A light-beam head of a press brake hangs on a column that is set in height by hand and clamped; together they weigh about 7 kg. Design the guide for the column. From the column's face, a dovetail rail stands out 18 mm: its neck is 14 wide for 3 mm, then it widens to 30 at 11 mm. Two stop screws on the rail's crest, with heads 10 in diameter and 6 high, are 720 apart and must allow 475 of travel. The guide bolts to a plate 35 mm from the column's face, by two M10 screws 200 apart in height and 47 behind the rail's middle. A pointer is fixed by an M4 screw 108 above the lower of these, 27 from the column's face and 23 in front of the rail's middle. The clamp lever has an M8 x 25 stud. The guide rides on the moving ram. Twenty a year.

The guide moves with the ram and carries only 7 kg, so I mill it from 6061 aluminium bar.

Its slot follows the rail, with 0.8 mm of room beside the neck and the head, 0.14 square to the sloping flanks and 0.2 at the floor. The M8 lever enters from the front and pushes the rail against the far sloping flank, which draws it onto the floor. That takes out the play in both directions.

Travel sets the length. Between the stop heads there are 710 mm, so 475 of travel leaves 235. The body is 280 high for a steadier guide, and a groove 12 wide lets the lower stop run 45 mm into it.

The M10 threads are 25 deep and lie beside the slot, where the metal is full. The front is cut back by 12 mm to seat the pointer, but not at the lever, whose thread needs the length.

CAD program (OpenSCAD, mm):

```openscad
// Right holder guide.

$fn = 96;
eps = 0.01;

RAM_T = 100;
RAM_BACK = RAM_T / 2;
GUARD_SCREW_Y = 32;
GUARD_SCREWS = [-100, 100];
GUARD_FLANGE_Z = 1480;
HOLDER_GUIDE_T = 35;
HOLDER_GUIDE_ZS = [1360, 1640];
HOLDER_LEVER_Z = 1615;
POINTER_Z = 1488;
TEE_PLAY = 0.2;
POINTER_SEAT = 12;
POINTER_SEAT_TOP = HOLDER_LEVER_Z - 25;
COLUMN_D = 50;
COLUMN_Y = -15;
HOLDER_RAISE = 45;  // the lower stop screw runs so far into the guide: raised, the light-beam head clears the tangs by which the ram holds its punches, and these slide out endwise
STOP_SLOT_W = 12;
STOP_SLOT_R = 5;
STOP_SLOT_FLOOR = 25;

// Rotations that point a cylinder along +y and +x.
BACK = [-90, 0, 0];
RIGHT = [0, 90, 0];

// A box between two x, two y and two z.
module block(xs, ys, zs) {
    translate([xs[0], ys[0], zs[0]])
        cube([xs[1] - xs[0], ys[1] - ys[0], zs[1] - zs[0]]);
}

// Holes; tapped ones are drawn at their major diameter.
module drill(points, way, diameter, depth) {
    for (point = points)
        translate(point)
            rotate(way)
                translate([0, 0, -eps])
                    cylinder(d = diameter, h = depth + eps);
}

// The column's dovetail rail, standing from x = 0 toward -x. The lever wedges its far flank, which draws it onto the slot's floor.
module tee(grow) {
    neck = 7 + 4 * grow;
    head = 15 + 4 * grow;
    polygon([
        [0, neck],
        [-(3 + 3 * grow), neck],
        [-(11 + 3 * grow), head],
        [-(18 + grow), head],
        [-(18 + grow), -head],
        [-(11 + 3 * grow), -head],
        [-(3 + 3 * grow), -neck],
        [0, -neck]
    ]);
}

// Width along x, height along y; the lower end runs out of the guide.
module stop_slot() {
    bottom = HOLDER_GUIDE_ZS[0] - 10;
    top = HOLDER_GUIDE_ZS[0] + HOLDER_RAISE;
    offset(r = STOP_SLOT_R)
        offset(delta = -STOP_SLOT_R)
            translate([-STOP_SLOT_W / 2, bottom])
                square([STOP_SLOT_W, top - bottom]);
}

// The column's inner face lies on x = 0 and its rail's middle on y = 0, with the front toward -y; z = 0 is the machine's floor, 1380 below the lower M10 screw.
module right_holder_guide() {
    front = -COLUMN_D / 2 - 10;
    difference() {
        block([-HOLDER_GUIDE_T, -TEE_PLAY], [front, RAM_BACK - COLUMN_Y], HOLDER_GUIDE_ZS);

        translate([0, 0, HOLDER_GUIDE_ZS[0] - eps])
            linear_extrude(HOLDER_GUIDE_ZS[1] - HOLDER_GUIDE_ZS[0] + 2 * eps)
                tee(TEE_PLAY);

        translate([-STOP_SLOT_FLOOR, 0, 0])
            rotate([90, 0, 90])
                linear_extrude(STOP_SLOT_FLOOR)
                    stop_slot();

        block([-HOLDER_GUIDE_T - eps, 0],
              [front - eps, front + POINTER_SEAT],
              [HOLDER_GUIDE_ZS[0] - eps, POINTER_SEAT_TOP]);

        drill([[-13, front, HOLDER_LEVER_Z]], BACK, 8, 25);
        drill([for (z = GUARD_SCREWS) [-HOLDER_GUIDE_T, GUARD_SCREW_Y - COLUMN_Y, GUARD_FLANGE_Z + z]], RIGHT, 10, 25);
        drill([[-27, front + POINTER_SEAT, POINTER_Z]], BACK, 4, 12);
    }
}

right_holder_guide();
```
